- Role: the outer tube of a cutting torch. It slides in a holder for height, and encloses a brazed core of gas ways that may not be heated again.
- Datum: torch axis, and the holder's middle at mid-height.
- Holder: bore 28, 31 high; the torch moves 40 up and down in it. Nothing may stand proud of the sliding surface but the rack, which runs in a slot 8.2 wide in the holder.
- Core: two round ends of 24.92, from -52 to -14 and from 42 to 55. Above 55 it widens to at least 28. It is solid enough for short screws from -21 to -14 and from 42 to 55, and can be drilled in line with this part.
- Rack: lies on a flat 13.4 from the axis, held by M2.5 screws at -17.6 and 47.
- Torque: 20 N m between the core's two ends when the tip is tightened.
- A gas leak inside must show.

The core widens at the top, so the tube slides on from below and is screwed, not brazed. It is turned and reamed from brass tube: 27.95 outside for a sliding fit, 25 inside, 105 long from -50 to 55.

The barrel carries the tip's torque past the thin gas tubes. 20 N m at 12.5 mm radius is 1,600 N. Two M3 countersunk screws at each end, at -19.5 and 48.5, share it at 800 N each. Their heads lie about 0.5 under the surface, so the holder passes over them. The heads are 1.9 high and reach 0.8 into the core, so the core's tapped holes must be countersunk to 5.

A flat milled along the full length seats the rack and leaves 0.9 mm of wall. That is enough, because the rack's screws go through into the core.

The lowest 6 mm tapers to 26, which leads the torch into its holder; with the torch right up, 19 mm of full diameter is still held. Two 2 mm vents, at -9 and 37 on the same side, show a leak under water. The one at -9 alone would let leaking gas gather: the holder covers it whenever the torch stands between 5.5 below and 23.5 above mid-height. The two are 46 apart, and the holder, 31 high, can't cover both, so leaking gas has a way out at every height.

The part in CadQuery (millimetres):

```python
"""Torch barrel. Slides over the brazed core from below, and is screwed to it cold."""

import math
import cadquery as cq

PLAY = 0.05  # running fits; comes off the shaft
FINE_MODULE = 0.8
FINE_PITCH = math.pi * FINE_MODULE
TORCH_D = 28
TORCH_BORE = 25
TORCH_FLAT = 13.4
MIXER_TOP = -14
BARREL_Z = -50
TAPER_Z = -44
HEAD_Z = 55
RACK_SCREWS = (-7 * FINE_PITCH, 47)  # into the core's solid ends; the lower one lies in a gap of the rack's teeth
RACK_SCREW_D = 2.5
BARREL_SCREW_D = 3
BARREL_SCREW_R = 13.5
BARREL_SCREW_ANGLES = (210, 330)
BARREL_SCREW_Z = (-19.5, 48.5)


def sin(angle):
    return math.sin(math.radians(angle))


def cos(angle):
    return math.cos(math.radians(angle))


def polar(r, angle, z=0):
    return cq.Vector(r * cos(angle), r * sin(angle), z)


RACK_CLEAR_D = RACK_SCREW_D + 0.2
BARREL_SINK = (2.24 * BARREL_SCREW_D - 3.4) / 2 + TORCH_D / 2 - BARREL_SCREW_R  # for ISO 10642 M3
BARREL_VENTS = (MIXER_TOP + 5, 37)  # show a leak under water; too far apart for the holder to cover both

d = TORCH_D - PLAY
tube = (
    cq.Workplane("XZ")
    .polyline([
        (TORCH_BORE / 2, BARREL_Z),
        (TORCH_BORE / 2 + 0.5, BARREL_Z),
        (d / 2, TAPER_Z),
        (d / 2, HEAD_Z),
        (TORCH_BORE / 2 + 0.3, HEAD_Z),
        (TORCH_BORE / 2, HEAD_Z - 0.3),
    ])
    .close()
    .revolve(360, (0, 0), (0, 1))
)
flat = (
    cq.Workplane("XY", origin=(0, TORCH_FLAT, BARREL_Z))
    .box(TORCH_D, 2, HEAD_Z - BARREL_Z, centered=(True, False, False))
)
tube = tube.cut(flat)

tube = (
    tube.copyWorkplane(cq.Workplane("ZX", origin=(0, TORCH_FLAT, 0)))
    .pushPoints([(z, 0) for z in RACK_SCREWS])
    .hole(RACK_CLEAR_D, 1.5)
)
for a in BARREL_SCREW_ANGLES:
    side = cq.Plane(origin=polar(TORCH_D / 2, a), xDir=(0, 0, 1), normal=polar(1, a))
    tube = (
        tube.copyWorkplane(cq.Workplane(side))
        .pushPoints([(z, 0) for z in BARREL_SCREW_Z])
        .cskHole(3.4, 3.4 + 2 * BARREL_SINK, 90, depth=2.5)
    )
tube = (
    tube.copyWorkplane(cq.Workplane("XZ", origin=(0, -TORCH_D / 2, 0)))
    .pushPoints([(0, z) for z in BARREL_VENTS])
    .hole(2, 2)
)

result = tube
```
